- Border strip along the long edges of a woven cane panel on a kitchen island. It hides the cane's cut ends, which are sharp and fray, and holds them down.
- Backing board: a flat face, 408 × 115 mm. The strip's outer edge follows the board's edge.
- Cane: 3.5 mm thick and glued to the board. Its cut edge lies 5.75 mm in from the board's edge all round.
- Shorter strips of the same section cross the ends and meet this one at the corners.
- Load: cloths and hands that brush past; no structural load.
- Damp wiping, 35 to 70 % humidity.
- 1200 strips a year.

Nothing loads the strip but passing hands, so it only needs enough foot to glue and enough cover for the cane. It is mahogany, moulded in long lengths and mitred on the saw to 408 mm.

The section is 10 mm wide and 8 mm high. Its outer 5 mm stands on the board as the glue foot. The inner 5 mm is rebated 3.5 mm deep, exactly the cane's thickness, so foot and cane are both pressed down at once.

The cane starts 5.75 mm from the board's edge. That leaves 0.75 mm for uneven cutting and still puts 4.25 mm of cane under cover.

Both upper edges are rounded to 4 mm, so a cloth slides over them. The 45° mitres carry the profile round the corners and leave no end grain in view.

The part in FreeCAD (millimetres):

```python
"""End bead."""

import math

import FreeCAD as App
import Part
from FreeCAD import Vector

POST_Y = 242
BEAD = 10
BEAD_H = 8
BEAD_R = 4
COVER = 5  # a bead's rebate over the cut edge of the weave
SHOULDER = 38
END_L = 2 * (POST_Y - SHOULDER)
WEAVE_T = 3.5


def mitre(strip, length):
    """Mitres both ends of the strip; its outer edge lies on y = 0."""
    outline = Part.makePolygon([
        Vector(-length / 2, 0, 0),
        Vector(length / 2, 0, 0),
        Vector(length / 2 - BEAD, BEAD, 0),
        Vector(-length / 2 + BEAD, BEAD, 0),
        Vector(-length / 2, 0, 0),
    ])
    return strip.common(Part.Face(outline).extrude(Vector(0, 0, BEAD_H)))


def bead_section():
    shoulder_z = BEAD_H - BEAD_R
    d = BEAD_R * math.sqrt(0.5)
    lower = Part.makePolygon([
        Vector(0, 0, shoulder_z),
        Vector(0, 0, 0),
        Vector(0, BEAD - COVER, 0),
        Vector(0, BEAD - COVER, WEAVE_T),
        Vector(0, BEAD, WEAVE_T),
        Vector(0, BEAD, shoulder_z),
    ])
    inner_arc = Part.Arc(
        Vector(0, BEAD, shoulder_z),
        Vector(0, BEAD - BEAD_R + d, shoulder_z + d),
        Vector(0, BEAD - BEAD_R, BEAD_H),
    )
    top = Part.LineSegment(
        Vector(0, BEAD - BEAD_R, BEAD_H),
        Vector(0, BEAD_R, BEAD_H),
    )
    outer_arc = Part.Arc(
        Vector(0, BEAD_R, BEAD_H),
        Vector(0, BEAD_R - d, shoulder_z + d),
        Vector(0, 0, shoulder_z),
    )
    edges = lower.Edges + [inner_arc.toShape(), top.toShape(), outer_arc.toShape()]
    return Part.Face(Part.Wire(edges))


length = END_L

strip = bead_section().extrude(Vector(length, 0, 0))
strip.translate(Vector(-length / 2, 0, 0))

result = mitre(strip, length)
Part.show(result)
```
